Sterile media leaves a dispensing pump through this outlet, which hangs upright over tubes, bottles and dishes.

- Hose: silicone, 6.4 mm bore and 2.4 mm wall, pushed on by hand from above with no more than 30 N. It must hold at 1.7 bar without a clip.
- Collar: stainless steel, 10.1 mm bore and 18 mm long, welded on round both ends just below the hose. The stand grips it.
- The outlet must reach at least 80 mm below the collar, and enter necks 12 mm wide.
- Flow up to 1 L/min.
- Autoclaved at 121 °C with the hose on; no crevice or rough spot where media runs.
- Yearly quantity 3,000.

Media, steam and welding point to 316 stainless. Drawn tube already has a smooth bore, so only the outside is turned, and the only joint in the liquid's path is the one with the hose.

The tube is 10 mm outside, to slip into the collar, with a 5 mm bore. At 1 L/min the liquid runs at 0.85 m/s, so little pressure is lost. Below the hose it is 109 mm long, which puts the outlet 91 mm under the collar. The lower end is chamfered to enter narrow necks.

The barb is 14 mm long. Its crest of 8.2 mm stretches the hose's bore by 28%, and the hose then closes onto a 7.6 mm neck behind it. A cone 5 mm long starts at 6.8 mm, above the hose's bore, so that the hose closes on the tip itself. From a start at 5.6 mm the hose would find its own way on, but this would leave a gap round the tip, inside the hose, 0.4 mm wide and 1.5 mm deep, where media can lodge, and the brief allows no crevice. The tip's outer edge is rounded by 0.2 mm, which leaves its flat end 6.45 mm across, still wider than the bore. The hose must be stretched over the tip by hand, by 6%. The step up to 10 mm stops it. The wall at the neck is 1.3 mm. The push-on force and the grip at 1.7 bar need testing.

CAD program (build123d, mm):

```python
"""Nozzle."""

from build123d import *

NOZZLE_D = 10
NOZZLE_BORE = 5
NOZZLE_L = 109
BARB_D, BARB_NECK, BARB_L, BARB_CONE = 8.2, 7.6, 14, 5  # takes the 6.4 bore of size 24 tube
BARB_TIP, TIP_ROUND = 6.8, 0.2  # wider than that bore, so that the tube closes on the tip and leaves no crevice


def turned(*profile):
    """A round piece from its corners (diameter, z)."""
    with BuildPart() as piece:
        with BuildSketch(Plane.XZ):
            Polygon(*[(d / 2, z) for d, z in profile], align=None)
        revolve(axis=Axis.Z)
    return piece.part


def nozzle_profile():
    cone = BARB_L - BARB_CONE
    return [(NOZZLE_D - 1, -NOZZLE_L), (NOZZLE_D, 0.5 - NOZZLE_L), (NOZZLE_D, 0), (BARB_NECK, 0), (BARB_NECK, cone - 1), (BARB_D, cone), (BARB_TIP, BARB_L)]


with BuildPart() as nozzle:
    add(turned((NOZZLE_BORE, -NOZZLE_L), *nozzle_profile(), (NOZZLE_BORE, BARB_L)))
    fillet(nozzle.edges().group_by(Axis.Z)[-1].sort_by(SortBy.LENGTH)[-1], TIP_ROUND)  # the tip's outer edge

result = nozzle.part
```
